- Passes the push rod's force to both jaws of an underwater grabber.
- Datum: the middle plane of the clevis that carries it, on the pin's axis.
- Clevis: cheeks from 4.65 to 7.5 mm each side of the datum, with 4.5 mm holes.
- Between the cheeks, one jaw's lever fills the middle 4.3 mm and the other jaw's forked lever lies outside it, out to 4.5 mm each side. Both have slots 4.55 mm wide, of hard-anodised aluminium, in which the pin slides up to 7 mm.
- Force along the rod: 460 N in normal grip, shared by the levers; up to 2 kN when an object wedges the jaws.
- It must come out on a boat with hand tools, so that jaws can be changed.
- Salt water, sand and grease. One an arm, 1,500 a year.

Bending, not shear, sizes this pin. The holes and slots allow 4.46 mm.

With the reactions taken 1 mm inside the cheeks, 2 kN gives 1,000 N x (5.65 - 2.25) mm = 3,400 N mm. Over a section modulus of 8.7 mm³ that is 390 MPa. Soft 316 would bend, so the pin is turned from cold-drawn 316 bar with a proof stress of 400 MPa. The margin at that rare load is almost nil; at 460 N the stress is about 90 MPa. The same steel stands up to salt water uncoated.

A 6 mm head, 1.3 mm thick, stops it on one cheek. Beyond the other, a groove of 3.2 mm diameter and 0.7 mm width takes a standard E-clip, which comes off with a small screwdriver. The groove starts 15.15 mm from the head, outside the loaded length, so it does not weaken the pin where it bends. The tail's 0.3 mm chamfer leads it through holes and slots.

The part in build123d (millimetres):

```python
"""Cross pin. z = 0 is the underside of its head, 7.5 mm above the clevis's middle plane; the shank runs toward -z."""

from math import dist
from build123d import *

LEAD_IN = 0.3
PIN_HEAD_D = 6
PIN_HEAD_T = 1.3
PIN_TAIL = 2.3
PIN_FLOAT = 0.15
CROSS_PIN_D = 4.46
CLIP_GROOVE_D = 3.2
CLIP_GROOVE_W = 0.7
CLEVIS_T = 15


def chamfered(*corners):
    """A turned outline of (radius, z); a third number chamfers that corner."""
    points = []
    for k, corner in enumerate(corners):
        if len(corner) == 2:
            points.append(corner)
            continue
        r, z, size = corner
        for other in (corners[k - 1], corners[(k + 1) % len(corners)]):
            part = size / dist((r, z), other[:2])
            points.append((r + (other[0] - r) * part, z + (other[1] - z) * part))
    return points


def half_section(*corners):
    with BuildSketch(Plane.XZ) as section:
        with BuildLine():
            Polyline(*chamfered(*corners), close=True)
        make_face()
    return section.sketch


d = CROSS_PIN_D
grip = CLEVIS_T

groove, end = -grip - PIN_FLOAT, -grip - PIN_TAIL
with BuildPart() as pin:
    revolve(half_section(
        (0, PIN_HEAD_T), (PIN_HEAD_D / 2, PIN_HEAD_T, LEAD_IN), (PIN_HEAD_D / 2, 0), (d / 2, 0),
        (d / 2, groove), (CLIP_GROOVE_D / 2, groove), (CLIP_GROOVE_D / 2, groove - CLIP_GROOVE_W), (d / 2, groove - CLIP_GROOVE_W),
        (d / 2, end, LEAD_IN), (0, end)), Axis.Z)

result = pin.part
```
